- Drives the hollow turning axis of a robot's wrist from a motor that stands beside it, at 2:1.
- Datum: the motor's flange face.
- Motor shaft: 19 mm, from a shoulder at 6 mm to its end at 40 mm, with a 6 mm key and an M6 thread in the end for a 26 mm washer.
- Mating wheel: 86 teeth, normal module 2, 20° pressure angle, 17.15° left-hand helix. Its face lies 25 to 40 mm from the datum, its axis 135 mm from the motor's.
- The motor is fitted with the pinion on it, through a 96 mm hole.
- Torque 11 N m, 22.4 at peak, reversing; up to 4,500 rpm, in oil.
- 400 a year, with little backlash.

Half of 86 teeth is 43, and at 135 mm centres the pitch diameter is 90 mm. The helix is right-hand. Over its tips the pinion measures 94 mm and passes the 96 mm hole with 1 mm all round.

The tooth force is small: 22.4 N m / 45 mm = 500 N. Heat-treated 42CrMo4 is hard enough for that, so the teeth can be hobbed last, on the finished bore. No quench follows to distort them, and backlash stays near 0.15 mm. The model shows the teeth at the most backlash allowed, 0.3 mm between pinion and wheel; they are hobbed to 0.15 mm.

The toothed rim is 17 mm wide, 1 mm more than the wheel on each side, so small errors in height cost no contact. A 37 mm hub runs back to the shaft's shoulder and leaves about 6 mm of steel over the keyway.

The body ends 1 mm beyond the shaft. The washer therefore clamps the pinion, not the shaft's end.

The model, in FreeCAD:

```python
"""A6 pinion."""

import math
import FreeCAD as App
import Part
from FreeCAD import Vector

SHAFT, REACH, KEY = 19, 40, 6
SHAFT_SHOULDER = 6
MODULE, PINION, WHEEL, WIDTH = 2, 43, 86, 15
OFFSET = 135
HELIX = math.degrees(math.acos(MODULE * (PINION + WHEEL) / (2 * OFFSET)))
MOST_BACKLASH = 0.3


def polar(r, angle):
    return Vector(r * math.cos(math.radians(angle)), r * math.sin(math.radians(angle)), 0)


def pitch_radius(teeth):
    return OFFSET * teeth / (PINION + WHEEL)


def gear_outline(teeth):
    """The outline along the axis of involute teeth that have 20 degrees in the normal section; one of them is on the x axis."""
    pitch_r = pitch_radius(teeth)
    pressure = math.atan(math.tan(math.radians(20)) / math.cos(math.radians(HELIX)))
    base_r, tip_r, root_r = pitch_r * math.cos(pressure), pitch_r + MODULE, pitch_r - 1.25 * MODULE
    involute = lambda a: math.tan(a) - a
    half = lambda r: math.degrees(math.pi / (2 * teeth) - MOST_BACKLASH / (4 * pitch_r) + involute(pressure) - involute(math.acos(base_r / r)))
    radii = [root_r + (k / 5) ** 2 * (tip_r - root_r) for k in range(6)]
    edges = []
    for k in range(teeth):
        at, step = k * 360 / teeth, 360 / teeth
        up, down = [polar(r, at - half(r)) for r in radii], [polar(r, at + half(r)) for r in radii[::-1]]
        root = [polar(root_r, at + a) for a in (half(root_r), step / 2, step - half(root_r))]
        rising, falling = Part.BSplineCurve(), Part.BSplineCurve()
        rising.interpolate(up)
        falling.interpolate(down)
        tip = Part.Arc(up[-1], polar(tip_r, at), down[0])
        edges += [rising.toShape(), tip.toShape(), falling.toShape(), Part.Arc(*root).toShape()]
    return Part.Wire(edges)


def twist(teeth, length):
    """Degrees that the teeth wind over that length."""
    return math.degrees(length * math.tan(math.radians(HELIX)) / pitch_radius(teeth))


def toothed(teeth, z0, z1):
    """A solid gear with right-hand teeth."""
    length = z1 - z0
    helix = Part.makeHelix(360 * length / twist(teeth, length), length, pitch_radius(teeth))
    gear = Part.Wire(helix.Edges).makePipeShell([gear_outline(teeth)], True, True)
    return gear.translated(Vector(0, 0, z0))


# z = 0 at the motor's flange
bore, hub, end = (SHAFT + 0.02) / 2, SHAFT / 2 + 9, REACH + 1
start = end - WIDTH - 2
keyway_top = SHAFT / 2 + 2.8  # DIN 6885, from the axis

# the hub runs 1 mm into the gear
hub_edge = Part.makeCone(hub - 1, hub, 1, Vector(0, 0, SHAFT_SHOULDER))
hub_body = Part.makeCylinder(hub, start - SHAFT_SHOULDER, Vector(0, 0, SHAFT_SHOULDER + 1))
pinion = toothed(PINION, start, end).fuse(hub_edge.fuse(hub_body))

pinion = pinion.cut(Part.makeCylinder(bore, end + 1))
pinion = pinion.cut(Part.makeCone(bore + 0.5, bore, 0.5, Vector(0, 0, SHAFT_SHOULDER)))
pinion = pinion.cut(Part.makeBox(keyway_top, KEY, end + 1, Vector(0, -KEY / 2, 0)))

result = pinion
Part.show(result)
```
